To line up a press head sideways, a setter eases its foot's bolts and pushes the foot with a micrometer, one on each side. Each micrometer needs a holder on the deck; that makes 400 a year.

Datum: the deck's top, at the holder's face towards the foot, on the micrometer's axis in plan. The axis is level, 27 above the deck. The plain stem is 9.5 in diameter and 11 long, and its end lies flush with that face. The foot's contact face is 3 mm away in mid position and moves 1 mm either way. The holder reaches into a pocket in the foot, 22 wide, so it must be narrower.

Allow for a push of 50 N. The deck is 15 mm aluminium and can be reached from below before assembly. Above the holder there is free access for a key.

The holder has to fit a 22 mm pocket, so it is 20 wide and leaves 1 mm on each side. Its depth is the stem's own 11 mm. It is milled from 6061-T6.

Two M4 screws come up through the deck into threads 7 deep, at y ±5.5 in the middle of the depth. That way no flange takes up room beside the foot. A push of 50 N at 27 mm tips the block about its outer edge, 5.5 mm from the screws: 50 x 27/5.5 = 245 N, or 123 N each. M4 carries that easily.

The stem lies in a reamed 9.5 mm bore and is clamped by an M4 set screw from above, where the key has access. The block is 38 high, which leaves 6.25 mm of thread over the bore, enough for a 6 mm screw.

The model, in CadQuery:

```python
"""Align post."""

import cadquery as cq

PITCH = {3: 0.5, 4: 0.7, 5: 0.8, 6: 1.0, 8: 1.25}
LEAD_IN = 0.4
STEM_D = 9.5
STEM_L = 11
ALIGN_Z = 27
ALIGN_H = 38
ALIGN_HALF = 10
ALIGN_SCREWS = (-5.5, 5.5)


def tap(body, points, m, depth):
    """A blind thread with its tapping hole three pitches deeper."""
    return body.pushPoints(points).cboreHole(m - PITCH[m], m, depth, depth + 3 * PITCH[m])


post = (
    cq.Workplane("XY")
    .box(STEM_L, 2 * ALIGN_HALF, ALIGN_H, centered=(False, True, False))
    .faces(">X")
    .workplane(origin=(STEM_L, 0, ALIGN_Z))
    .hole(STEM_D)
    .faces(">X")
    .edges("%CIRCLE")
    .chamfer(LEAD_IN)
    .faces(">Z")
    .workplane(origin=(STEM_L / 2, 0, ALIGN_H))
    .hole(4, ALIGN_H - ALIGN_Z)
)
post = tap(
    post.faces("<Z").workplane(origin=(STEM_L / 2, 0, 0)),
    [(0, y) for y in ALIGN_SCREWS],
    4,
    7,
)

result = post
```
